Insulating housing that carries nine 24 V, 2 A contacts at the side of a robot tool changer, one on each half: 2,400 a year. Datum: contact face (z), cable side (y), centre (x).
- Contacts: 2 mm shanks, pressed in and then soldered to a board. Five at y 11.5, four at y 16.5, pitch 3.5. Their barbs end at z 5.0.
- Board: 19 mm wide, y 4.6 to 18.3, corners rounded to 2 mm, underside at z 7.3.
- D-sub 9 on the cable side, centred at z 8.1. Its rear is 19.3 x 10.7 and 4 deep; two M3 studs at x ±12.5 enter 6.2 mm.
- Lid 30 x 20 x 1 at z 13.7, with M2 x 14 screws at x ±12.4, y 7.7 and 16.5.
- Mounting: a lug from y 18.7 back, its face at z 4, with two M3 screws at x ±8, y 23. The changer's wall stands at y 28.
- Oil mist, indoors.

Contacts are soldered while they sit in the plastic, so it has to bear heat without letting go of them. Glass-filled nylon does. It is milled, which rounds the pocket's corners to 2 mm.

The floor under the board is 5.6 mm thick, enough to hold the contacts past their barbs. At the cable side a well, 5.2 mm long, goes down to 2.5 mm and takes the connector's rear. The pocket is 20 mm wide in a 30 mm block. That leaves 5 mm walls on each side, which carry the jack posts' M3 threads and the lid screws.

Lid screws run free through most of the height and bite over 4.3 mm at the far end, twice their diameter, as plastic threads need length.

At the back a ledge 8 mm thick lies on the lug at 4 mm height. The block ends at 27.5 mm, half a millimetre short of the changer's wall.

The part in build123d (millimetres):

```python
"""Module block."""

from math import radians, tan
from build123d import *

LUG_W = 30
PITCH = {2: 0.4, 2.5: 0.45, 3: 0.5, 5: 0.8}
BLOCK_H = 13.7
BLOCK_L = 27.5
STEP_Y = 18.5
BOX_L = 20
LEDGE_Z, LEDGE_T, MOUNT_X, MOUNT_Y, MOUNT_HOLE = 4, 8, 8, 23, 3.4  # ledge that lies on the lug
POCKET_W, POCKET_Z, WELL_L, WELL_Z, CORNER_R = 20, 5.6, 5.2, 2.5, 2
LID_SCREWS, LID_HOLE, LID_THREAD = [(x, y) for x in (-12.4, 12.4) for y in (7.7, 16.5)], 2.2, 5
CONTACT_PITCH = 3.5
CONTACT_ROWS = (11.5, 16.5)
CONTACT_D = 2
DSUB_Z = 8.1
POST_X = 12.5
POST_TAP = 7
POST_DRILL = 8.5
WAYS = [(k - 2, 0) for k in range(5)] + [(k - 1.5, 1) for k in range(4)]
CONTACTS = [(k * CONTACT_PITCH, CONTACT_ROWS[row]) for k, row in WAYS]
DOWN = (Align.CENTER, Align.CENTER, Align.MAX)


def bore(d, depth, point=False):
    """A hole under the current places, flat or with a drill's point."""
    Cylinder(d / 2, depth, align=DOWN, mode=Mode.SUBTRACT)
    if point:
        with Locations((0, 0, -depth)):
            Cone(0, d / 2, d / 2 / tan(radians(70)), align=DOWN, mode=Mode.SUBTRACT)


def tapped(m, depth, drilled):
    bore(m, depth)
    bore(m - PITCH[m], drilled, point=True)


front = (Align.CENTER, Align.MIN, Align.MIN)
with BuildPart() as block:
    with BuildSketch(Plane.YZ):
        Polygon((0, 0), (STEP_Y, 0), (STEP_Y, LEDGE_Z), (BLOCK_L, LEDGE_Z), (BLOCK_L, LEDGE_Z + LEDGE_T),
                (BOX_L, LEDGE_Z + LEDGE_T), (BOX_L, BLOCK_H), (0, BLOCK_H), align=None)
    extrude(amount=LUG_W / 2, both=True)
    for length, z in ((STEP_Y, POCKET_Z), (WELL_L, WELL_Z)):
        with BuildSketch(Plane.XY.offset(z)):
            RectangleRounded(POCKET_W, 2 * length, CORNER_R)
        extrude(amount=BLOCK_H, mode=Mode.SUBTRACT)
    with Locations(Plane.XY.offset(BLOCK_H)):
        with Locations(CONTACTS):
            bore(CONTACT_D, BLOCK_H)
        with Locations(LID_SCREWS):
            bore(LID_HOLE, BLOCK_H - LID_THREAD)
            bore(2, BLOCK_H)
        with Locations((-MOUNT_X, MOUNT_Y), (MOUNT_X, MOUNT_Y)):
            bore(MOUNT_HOLE, BLOCK_H)
    with Locations(Plane.XZ), Locations((-POST_X, DSUB_Z), (POST_X, DSUB_Z)):
        tapped(3, POST_TAP, POST_DRILL)

result = block.part
```
